- Locks a shower chair's telescopic leg: it passes through both tubes and carries the leg's load.
- Datum: the tubes' common axis. Inner tube: 25 mm outside, 1.5 mm wall. Outer tube: 28 mm outside, 1.2 mm wall. Both have 8.5 mm holes.
- It is carried by a spring strip, 0.8 mm thick with a 4.1 mm hole, whose outer face is 8.5 mm from the datum.
- A thumb presses it 5 mm inward; the outer tube must then slide over it, and the next hole must catch it.
- Load: 735 N across it, between the two tube walls.
- Wet, soapy, pressed by bare fingers.
- Quantity: 240,000 a year.

Shear between the tube walls is the main load, and an 8 mm solid pin takes it easily: 735 N over 50 mm² is 15 MPa. It is cold headed from 304 stainless wire, which suits a small solid of this shape and doesn't rust.

The body is 9 mm long, so the head stands 3.5 mm outside the outer tube, where a thumb finds it. Pressed in 5 mm, its top lies 12.5 mm from the axis, 0.3 mm inside the outer tube's bore, and the tube slides past.

The end is rounded at 3 mm, to be kind to the thumb. The straight side still reaches 0.5 mm past the outer tube, so the whole wall bears on it and the load can't push the button in. A 4 mm tail passes through the spring and is riveted into a head 6 mm across.

CAD program (OpenSCAD, mm):

```openscad
// Button. Stands on its shoulder at z = 0; with tail, the blank before it is riveted.

$fn = 96;

FRAME_D = 25;
TUBE_WALL = 1.5;
LEG_D = 28;
BUTTON_D = 8;
BUTTON_PROUD = 3.5;
BUTTON_DOME = 3;
TAIL_D = 4;
RIVET_D = 6;
RIVET_H = 1;
SPRING_T = 0.8;
SPRING_W = 14;
FRAME_BORE = FRAME_D - 2 * TUBE_WALL;
SPRING_X = sqrt(pow(FRAME_BORE / 2, 2) - pow(SPRING_W / 2, 2)); // where the strip's edges meet the bore
BUTTON_L = LEG_D / 2 + BUTTON_PROUD - SPRING_X;
tail = 0; // length of the blank's tail, 0 when riveted

module button() {
    r = BUTTON_D / 2;
    foot = tail > 0
        ? [[0, -tail], [TAIL_D / 2, -tail]]
        : [
            [0, -SPRING_T - RIVET_H],
            [RIVET_D / 2, -SPRING_T - RIVET_H],
            [RIVET_D / 2, -SPRING_T],
            [TAIL_D / 2, -SPRING_T]
        ];
    dome = [
        for (a = [0 : 360 / $fn : 90])
            [r - BUTTON_DOME + BUTTON_DOME * cos(a), BUTTON_L - BUTTON_DOME + BUTTON_DOME * sin(a)]
    ];

    rotate_extrude()
        polygon(concat(foot, [[TAIL_D / 2, 0], [r, 0]], dome, [[0, BUTTON_L]]));
}

button();
```
